Balls of 63.5 to 67 mm drop into a dog ball launcher's funnel, turn through a bend and leave along a barrel that rises 21 deg; this part is the right half of that passage, 30,000 a year, often wet, and joins the left half at x = 0. From the centre of the funnel's rim, 1.9 mm below its top edge (x right, u along the barrel, w square to it and up), a wheel 30 mm wide, 107 mm across the middle of its hollow tread and 111 mm across the tread's edges, turns about x 79.5, u 8 with its mid-plane at w −155, and hangs on four rubber bushes, 6 mm bore and 7.5 mm long, at x 43, u 8 ± 32, w −155 ± 33, each pulling outward with 40 N. An 8 mm gate pin slides along u at w −102, with a 14 mm buffer and a spring between its guide and a 24 x 60 x 20 mm solenoid (x, u, w) centred on it at u 69, a lever pivots on 3 mm pins at u −94.5, w −52, with a 6.4 x 10.2 x 19.8 mm switch behind it centred at u −103, w −62, and a 3.3 mm spring that pushes its lower end forward from a seat at u −107.5, w −75.5, a circuit board's back lies at x 24 with holes at u 48 and 108, w −86 and −59, and base screws enter from below, upright and so 21 deg off w, at x 28, (u −75, w −184) and (u 20, w −221).

Splitting the passage on its centre plane leaves the whole bend open to a mould drawn sideways. One ABS moulding can then hold the funnel, the ball's path and all the mountings in line.

The bore is 72 mm, 5 mm more than the largest ball, with a 3 mm wall and a 50 mm bend radius on its centreline. An 80 x 35 mm window lets the wheel in, with 2.5 mm above and below the tyre. It reaches further behind the axis than ahead, because the bend's wall stands further out there.

Four posts carry the bushes. A screw in each post's end holds the bush against the 40 N pull, and the posts are hollowed from the bore to keep their walls even.

A 2.2 mm web on the centre plane ties funnel, barrel and feet together and takes nine screws to the left half. It also carries the four board posts. Half of the gate's guide and the lever's housing sit on the same plane, so both are trapped when the halves close. A spout with an 8 mm bore drains the bend's lowest point.

The part in CadQuery (millimetres):

```python
"""Right chute."""

import math
import cadquery as cq

WALL = 3  # mouldings
RIB = 1.6
GAP = 0.2  # between mouldings
DRAFT = 1
RIB_DRAFT = 0.6
PILOT, CLEAR, BOSS_D, PILOT_DEPTH = 2.3, 3.3, 6.5, 8.5  # for 2.9 mm thread-forming screws
LUG_W, LUG_H, LUG_SLOT = 7, 10.5, 3.2
TILT = 21  # of the rim and the barrel
RIM_Y = -38
RIM_Z = 264
# The part is drawn in x, u, w. CORE is its place in the product's frame, where y runs level and forward and z upright from the ground.
CORE = cq.Location((0, RIM_Y, RIM_Z), (1, 0, 0), TILT)  # u (its y) runs along the barrel, w (its z) up the throat
BOWL = ((-97, 2, 97, 2, 97), (-93, -17, 82, -17, 87), (-90, -34, 59, -34, 74), (-87.5, -49, 31, -49, 59),
        (-85, -63, 2, -63, 44), (-82, -80, -16, -80, 32))
GRIP, GRIP_AT = (58, 46, 17), cq.Location((0, 59, -13), (1, 0, 0), -13)  # half axes of the oval hollow in the front wall
BORE_R, THROAT_U, BEND_R, BARREL_W, BARREL_END = 36, -48, 50, -155, 131
WEB_T, SCREW_PAD = 2.2, 3
WEB = ((-88, -16), (-106, -24), (-106, -54), (-99, -100), (-97, -136), (-72, -178), (0, -206), (111, -206),
       (115, -53), (74, -50), (74, -30))
CHUTE_SCREWS = ((-100, -32), (-93, -108), (-50, -185), (5, -200), (50, -200), (105, -200), (105, -110), (4, -86), (66, -48))
CHUTE_FOOT_X, CHUTE_FOOT_YS, CHUTE_FOOT_Z = 28, (-42, 60), 65  # in the product's frame
SUMP_Y, SUMP_D = 2, 8  # spout at the bend's lowest point; its y is in the product's frame
GATE_W = -102
GUIDE_END = -5
PLUNGER_D = 8
SOLENOID = (24, 60, 20)
SOLENOID_U = 69
BUFFER_D = 14
LEVER_U = -94.5
LEVER_W = -52
LEVER_T = 3
LEVER_BACK = 3
TRUNNION_D = 3
SWITCH = (6.4, 10.2, 19.8)
POCKET_X = SWITCH[0] / 2 + GAP
POCKET_TOP, POCKET_FLOOR, POCKET_FALL, WEEP_H = LEVER_W + 5.5, -101, 31, 5  # the floor falls to a slot that leads water back into the throat
RETURN_D = 3.3
RETURN_L = 10
RETURN_ARM = 23.5
RETURN_AT = (0, LEVER_U - LEVER_BACK - RETURN_L, LEVER_W - RETURN_ARM)
WHEEL_X, WHEEL_U = 79.5, 8  # a ball meets the tyres 6 mm before the bend's lowest point, so none can lie there out of their reach
EAR_X = -36.5
EAR_Y = 32
EAR_Z = 33
GROMMET_L = 7.5
POST_D = 6
POST_ROOT = WHEEL_X + EAR_X - GROMMET_L / 2
POST_END = POST_ROOT + GROMMET_L - 0.3  # the screw's head stops here and squeezes the isolator
POSTS = [(WHEEL_U + a * EAR_Y, BARREL_W + b * EAR_Z) for a in (1, -1) for b in (1, -1)]
WINDOW, WINDOW_U = (80, 35), WHEEL_U - 2  # longer to the rear, where the bend's wall stands further out and the wheel recoils
MAIN_X = 24
MAIN_U = 75
MAIN_W = -82
MAIN_HOLES = [(x, y) for x in (-27, 33) for y in (-4, 23)]
MAIN_POSTS = [(MAIN_U + x, MAIN_W + y) for x, y in MAIN_HOLES]


def lean(height, angle=DRAFT):
    return height * math.tan(math.radians(angle))


def peg(top_d, height):
    """A drafted round boss or hole whose narrow end lies at the origin and which reaches down from it."""
    return cq.Solid.makeCone(top_d / 2 + lean(height, RIB_DRAFT), top_d / 2, height, cq.Vector(0, 0, -height))


def pilot(depth):
    """A drafted hole for a thread-forming screw that enters at the origin."""
    play = lean(depth / 2, RIB_DRAFT)
    return cq.Solid.makeCone(PILOT / 2 - play, PILOT / 2 + play, depth, cq.Vector(0, 0, -depth))


def place(shape, x, points):
    """Copies of a shape that stand along x at points (u, w)."""
    return cq.Workplane("YZ", origin=(x, 0, 0)).pushPoints(points).eachpoint(lambda loc: shape.moved(loc), True)


def blade(length, thick, height):
    """A drafted rib whose top edge lies along x at the origin."""
    return (
        cq.Workplane(origin=(0, 0, -height))
        .rect(length + 2 * lean(height, RIB_DRAFT), thick + 2 * lean(height, RIB_DRAFT))
        .workplane(offset=height)
        .rect(length, thick)
        .loft(ruled=True)
    )


def row_at(rows, t):
    """The section at t (0 to 1) on the smooth curve through the rows: rear point, front point, half width."""
    n = len(rows) - 1
    weights = [math.prod((t * n - j) / (i - j) for j in range(n + 1) if j != i) for i in range(n + 1)]
    y0, z0, y1, z1, half = (sum(w * v for w, v in zip(weights, column)) for column in zip(*rows))
    return cq.Vector(0, y0, z0), cq.Vector(0, y1, z1), half


def hull(rows, inset=0, sections=7, points=20):
    """A smooth body lofted through elliptical sections; inset moves its surface inward."""
    wires = []
    for t in (k / (sections - 1) for k in range(sections)):
        rear, front, half = row_at(rows, t)
        d_rear, d_front, d_half = (b - a for a, b in zip(row_at(rows, t - 0.01), row_at(rows, t + 0.01)))
        along = (front - rear).normalized()
        normal = cq.Vector(1, 0, 0).cross(along)
        rear = rear + along * (inset * d_rear.Length / abs(d_rear.dot(normal)))
        front = front - along * (inset * d_front.Length / abs(d_front.dot(normal)))
        half -= inset * math.hypot(1, 2 * d_half / (d_rear + d_front).dot(normal))
        middle, way = (rear + front) * 0.5, (rear - front) * 0.5
        turns = [2 * math.pi * k / points for k in range(points)]
        ring = [middle + way * math.sin(a) - cq.Vector(half * math.cos(a), 0, 0) for a in turns]
        edge = cq.Edge.makeSpline([*ring, ring[0]], tangents=[way, way], parameters=[*turns, 2 * math.pi], scale=False)
        wires.append(cq.Wire.assembleEdges([edge]))
    return cq.Solid.makeLoft(wires)


def lug(length):
    """A block for a screw from below at the origin; it reaches back along -x to its wall."""
    root = LUG_W / 2 + lean(length)
    above = (
        cq.Workplane("XZ")
        .polyline([(-2 * length, LUG_H + lean(2 * length)), (LUG_W, LUG_H - lean(LUG_W)),
                   (LUG_W, 3 * LUG_H), (-2 * length, 3 * LUG_H)])
        .close()
        .extrude(2 * LUG_W, both=True)
    )
    return (
        cq.Workplane()
        .moveTo(0, LUG_W / 2)
        .lineTo(-length, root)
        .lineTo(-length, -root)
        .lineTo(0, -LUG_W / 2)
        .threePointArc((LUG_W / 2, 0), (0, LUG_W / 2))
        .close()
        .extrude(2 * LUG_H)
        .cut(above)
    )


def lug_cores(reach):
    """The pilot hole of a lug, and the slot that hollows it as far back as reach."""
    slot = blade(reach - BOSS_D / 2, LUG_SLOT, PILOT_DEPTH).translate((-(reach + BOSS_D / 2) / 2, 0, PILOT_DEPTH))
    return cq.Workplane().circle(PILOT / 2).extrude(PILOT_DEPTH).union(slot)


def grip(grow=0):
    a, b, c = (half + grow for half in GRIP)
    ball = cq.Solid.makeSphere(1, cq.Vector(0, 0, 0), cq.Vector(1, 0, 0), 0, 90, 360)
    ball = ball.rotate(cq.Vector(0, 0, 0), cq.Vector(1, 0, 0), 90)
    return ball.transformGeometry(cq.Matrix([[a, 0, 0, 0], [0, b, 0, 0], [0, 0, c, 0]])).moved(GRIP_AT)


def passage(grow=0):
    """The ball's way through funnel, throat, bend and barrel, with the grip in the funnel's front wall."""
    line = (
        cq.Workplane("YZ")
        .moveTo(THROAT_U, -55 - grow)
        .lineTo(THROAT_U, BARREL_W + BEND_R)
        .tangentArcPoint((BEND_R, -BEND_R))
        .lineTo(BARREL_END + WALL - grow, BARREL_W)
    )
    return (
        cq.Workplane(cq.Plane(origin=(0, THROAT_U, -55 - grow), xDir=(-1, 0, 0), normal=(0, 0, -1)))
        .circle(BORE_R + grow)
        .sweep(line, transition="transformed")
        .union(cq.Workplane(obj=hull(BOWL, -grow)))
        .union(cq.Workplane(obj=grip(grow)))
        .cut(cq.Workplane(origin=(0, 0, BOWL[0][1] - 0.1)).rect(500, 500).extrude(100))
    )


CHUTE_FEET = [CORE.inverse * cq.Location((CHUTE_FOOT_X, y, CHUTE_FOOT_Z)) for y in CHUTE_FOOT_YS]
SUMP = CORE.inverse * cq.Location((0, SUMP_Y, CHUTE_FOOT_Z))


def at_feet(shape):
    return cq.Workplane().pushPoints(CHUTE_FEET).eachpoint(lambda loc: shape.moved(loc), True)


def wall_openings():
    """The gate's bore, the slots for the lever's nose and its pocket's water, and the spout's bore, all on the centre plane."""
    weep = cq.Location((0, THROAT_U - BORE_R - 1, POCKET_FLOOR), (1, 0, 0), -POCKET_FALL)
    return (
        cq.Workplane("XZ", origin=(0, GUIDE_END, GATE_W))
        .circle(PLUNGER_D / 2 + 0.3)
        .extrude(12)
        .union(cq.Workplane(origin=(0, THROAT_U - BORE_R, LEVER_W - 17)).box(LEVER_T + 2, 10, 22))
        .union(cq.Workplane(cq.Plane(weep)).box(LEVER_T + 2, 12, WEEP_H, centered=(True, True, False)))
        .union(cq.Workplane(cq.Plane(SUMP)).circle(SUMP_D / 2).extrude(22))
    )


def post_cores():
    """The isolator posts are hollowed from the bore."""
    spots = [cq.Location((u, w, 0), (0, 0, 1), math.copysign(90, BARREL_W - w)) for u, w in POSTS]
    return place(peg(4.4, POST_END - PILOT_DEPTH), POST_END - PILOT_DEPTH - 3, spots)


def lever_pocket(grow=0):
    """The room of lever and switch; it is open to the rear."""
    front, back = THROAT_U - BORE_R - 1 - grow / 2, LEVER_U - 18 + 2.5 * grow
    floor = [(u, POCKET_FLOOR + lean(THROAT_U - BORE_R - 1 - u, POCKET_FALL) - grow / math.cos(math.radians(POCKET_FALL))) for u in (back, front)]
    return (
        cq.Workplane("YZ")
        .polyline([*floor, (front, POCKET_TOP + grow), (back, POCKET_TOP + grow)])
        .close()
        .extrude(POCKET_X + grow, both=True)
    )


def chute_half():
    """What the right and the left half share; it lies on +x."""
    half_space = cq.Workplane("YZ").rect(600, 600).extrude(300)

    web = cq.Workplane("YZ").polyline(WEB).close().extrude(WEB_T).edges("|X").fillet(5)
    # keel and feet
    keel_at = CORE.inverse * cq.Location((0, sum(CHUTE_FOOT_YS) / 2, CHUTE_FOOT_Z))
    keel = cq.Workplane(cq.Plane(keel_at)).box(
        WEB_T, CHUTE_FOOT_YS[1] - CHUTE_FOOT_YS[0], 40, centered=(False, True, False)
    )
    rib = blade(46, RIB, CHUTE_FOOT_X - 2).val().moved(cq.Location((-2, 0, LUG_H + 22), (0, 1, 0), 90))
    web = web.union(keel).union(at_feet(lug(CHUTE_FOOT_X).val())).union(at_feet(rib))
    # housing of lever and switch, windows for solenoid and spring
    x, u, w = RETURN_AT
    web = (
        web.union(lever_pocket(WEB_T))
        .cut(lever_pocket())
        .union(cq.Workplane(origin=(x, u + 0.25, w)).box(2 * POCKET_X + 1, 4.5, 6.4))
        .cut(cq.Workplane("XZ", origin=RETURN_AT).circle(RETURN_D / 2 + 0.3).extrude(-4))
        .intersect(half_space)
        .cut(
            cq.Workplane("YZ", origin=(0, SOLENOID_U, GATE_W))
            .rect(SOLENOID[1] + 2 * GAP, SOLENOID[2] + 2 * GAP)
            .extrude(WEB_T)
        )
        .cut(
            cq.Workplane("YZ", origin=(0, (GUIDE_END + SOLENOID_U) / 2, GATE_W))
            .rect(SOLENOID_U - GUIDE_END, BUFFER_D + 2)
            .extrude(WEB_T)
        )
    )

    post_tip = cq.Solid.makeCone(POST_D / 2, POST_D / 2 - 0.1, POST_END - POST_ROOT)
    window = (
        cq.Workplane("YZ", origin=(BORE_R / 2, WINDOW_U, BARREL_W))
        .rect(*WINDOW)
        .extrude(BORE_R)
        .edges("|X")
        .fillet(4)
    )
    return (
        passage(WALL)
        .union(cq.Workplane("XZ", origin=(0, GUIDE_END, GATE_W)).circle(PLUNGER_D / 2 + 2.5).extrude(10))
        .union(cq.Workplane(cq.Plane(SUMP)).circle(SUMP_D / 2 + WEB_T).extrude(20))
        .union(place(peg(8.4, POST_ROOT), POST_ROOT, POSTS))
        .union(place(post_tip, POST_ROOT, POSTS))
        .intersect(half_space)
        .union(web)
        .cut(passage())
        .cut(post_cores())
        .cut(at_feet(lug_cores(CHUTE_FOOT_X - 2).val()))
        .cut(place(pilot(PILOT_DEPTH + 1), POST_END, POSTS))
        .cut(window)
        .cut(wall_openings())
        .cut(
            cq.Workplane("YZ", origin=(POCKET_X, LEVER_U, LEVER_W))
            .circle(TRUNNION_D / 2 + GAP / 2)
            .extrude(WEB_T + 1, both=True)
        )
    )


def board_post_cores():
    """The main board's posts are hollowed from the centre plane."""
    return place(peg(BOSS_D - 2 * RIB, MAIN_X - PILOT_DEPTH), MAIN_X - PILOT_DEPTH - RIB, MAIN_POSTS)


chute = (
    chute_half()
    .union(place(peg(BOSS_D, MAIN_X - 1), MAIN_X, MAIN_POSTS))
    .cut(place(pilot(PILOT_DEPTH), MAIN_X, MAIN_POSTS))
    .cut(board_post_cores())
)
# each screw hole is sunk for a spigot of the left half
chute = (
    chute.union(cq.Workplane("YZ").pushPoints(CHUTE_SCREWS).circle(BOSS_D / 2 + 0.5).extrude(SCREW_PAD))
    .cut(cq.Workplane("YZ").pushPoints(CHUTE_SCREWS).circle(CLEAR / 2).extrude(SCREW_PAD + 1))
    .cut(cq.Workplane("YZ").pushPoints(CHUTE_SCREWS).circle(2.6).extrude(1.2))
)

result = chute
```
